This piece closes the bottom of a micro servo, supports its circuit board and keeps tugs on the lead away from the solder. With x along the case from its middle and z = 0 at the underside, it meets a 22.8 x 12 mm aluminium case with R0.5 corners at z = 3.8; four 1.2 mm screws at (±9.95, ±4.55) have heads 2 mm across and 0.5 high, which bear at z = 0.6. The 19 x 9.5 mm board, its corners clipped by 1.8, has its underside at z = 2.2, with parts on it everywhere but at the long edges near x = ±5.5, where the feet of a plastic frame, 0.2 mm clear of this piece's walls, stand on it at z = 3, and a flat lead of three 1.2 mm cores leaves at +x, clear of the aluminium, under the frame's fixed tongue at x = 9.8 whose lower face is at z = 3.65; 100,000 a year, in dust and vibration.

Of the loads on the horn only a push reaches this piece, through the aluminium case, and the screws carry it off, so the shape follows board, screws and lead. It is moulded in PA6-GF30 with 1 mm walls and a 0.8 mm floor, and drafted 0.5 degrees outside so that it is widest where it meets the case. Inside, straight walls and screw columns would drag on the core for up to 3 mm, so they have the same 0.5 degrees, which makes them 0.03 mm thicker at the floor.

Corner reliefs 0.6 deep sink the screw heads 0.1 below the underside. A relief ends right at the edge of its screw column, where only 0.2 mm of floor would remain, so the floor is thickened to 1.4 mm within 1.9 mm of each screw.

Four ledges 0.6 wide reach 0.4 mm under the board's bare edges and leave 1.4 mm below it for parts. The lead leaves through a notch 3.7 wide, open at the top so that it can be laid in. Just inside, a round rib rises to z = 2.65. That leaves 1.0 mm under the tongue, so the 1.2 mm cores are squeezed by a sixth.

The model, in CadQuery:

```python
"""Base."""

import cadquery as cq

CASE_L, CASE_W, CASE_R = 22.8, 12, 0.5
DRAFT = 0.5
BASE_H = 3.8
RELIEF, RELIEF_H = 2.7, 0.6
WALL, INNER_R = 1, 0.4
RIM_LEAD_IN = 0.2
ROOT_R = 0.3  # round the floor's edge
FLOOR = 0.8
SEAT_R, SEAT_H = 1.9, 1.4  # the floor's thickening over each screw head
SCREW_X, SCREW_Y = 9.95, 4.55
SCREW_CLEAR_D = 1.4
BOSS_R = 1.25
CORNERS = [(sx, sy) for sx in (1, -1) for sy in (1, -1)]
SCREWS = [(sx * SCREW_X, sy * SCREW_Y) for sx, sy in CORNERS]
BOARD_Z = 2.2
LEDGE_X, LEDGE_Y, LEDGE_W = 5.5, 4.35, 0.6
NOTCH_W = 3.7
NOTCH_Z = 2.3
PINCH_X = 10
PINCH_R = 0.35


def level(z, x=0):
    return cq.Workplane("XY", origin=(x, 0, z))


def room_sketch(wall, boss_r=BOSS_R, corner_r=INNER_R):
    """The case's inside, a wall's thickness in from its outside and clear of the four screw bosses."""
    x, y = SCREW_X - boss_r + 0.01, SCREW_Y - boss_r + 0.01
    return (
        cq.Sketch()
        .rect(CASE_L - 2 * wall, CASE_W - 2 * wall)
        .push([(sx * (SCREW_X + boss_r), sy * (SCREW_Y + boss_r)) for sx, sy in CORNERS])
        .rect(4 * boss_r, 4 * boss_r, mode="s")
        .reset()
        .vertices(cq.selectors.BoxSelector((-x, -y, -1), (x, y, 1)))
        .fillet(boss_r)
        .reset()
        .vertices("<X or >X or <Y or >Y")
        .fillet(corner_r)
        .reset()
    )


outline = cq.Sketch().rect(CASE_L, CASE_W).vertices().fillet(CASE_R).reset()
base = level(BASE_H).placeSketch(outline).extrude(-BASE_H, taper=DRAFT)

# Room and well are both drafted from the rim, so their walls run on without a step
room = level(BASE_H).placeSketch(room_sketch(WALL)).extrude(SEAT_H - BASE_H, taper=DRAFT)
base = base.cut(room)
rim = base.faces(">Z").val().innerWires()[0].Edges()
base = base.newObject(rim).chamfer(RIM_LEAD_IN)
well = (
    level(BASE_H)
    .placeSketch(room_sketch(WALL, SEAT_R))
    .extrude(FLOOR - BASE_H, taper=DRAFT)
    .faces("<Z")
    .edges()
    .fillet(ROOT_R)
)
base = base.cut(well)

# Reliefs and holes for the case screws
reliefs = (
    level(0)
    .pushPoints([(sx * CASE_L / 2, sy * CASE_W / 2) for sx, sy in CORNERS])
    .rect(2 * RELIEF, 2 * RELIEF)
    .extrude(RELIEF_H)
    .edges("|Z")
    .fillet(BOSS_R)
)
holes = level(0).pushPoints(SCREWS).circle(SCREW_CLEAR_D / 2).extrude(BASE_H)
base = base.cut(reliefs).cut(holes)

# Four ledges bear the board against the frame's feet
ledges = (
    level(FLOOR)
    .pushPoints([(sx * LEDGE_X, sy * (LEDGE_Y + WALL / 2)) for sx, sy in CORNERS])
    .rect(LEDGE_W, WALL)
    .extrude(BOARD_Z - FLOOR)
)
base = base.union(ledges)

# The lead's notch, and inside it a rib that pinches the lead against the frame's tongue
rib = level(FLOOR, PINCH_X - PINCH_R).box(WALL, NOTCH_W, NOTCH_Z - FLOOR, centered=(False, True, False))
notch = level(NOTCH_Z, CASE_L / 2).box(3 * WALL, NOTCH_W, BASE_H, centered=(True, True, False))
pinch = (
    cq.Workplane("XZ", origin=(PINCH_X, 0, NOTCH_Z))
    .circle(PINCH_R)
    .extrude(NOTCH_W / 2, both=True)
)
base = base.union(rib).cut(notch).union(pinch)

result = base
```
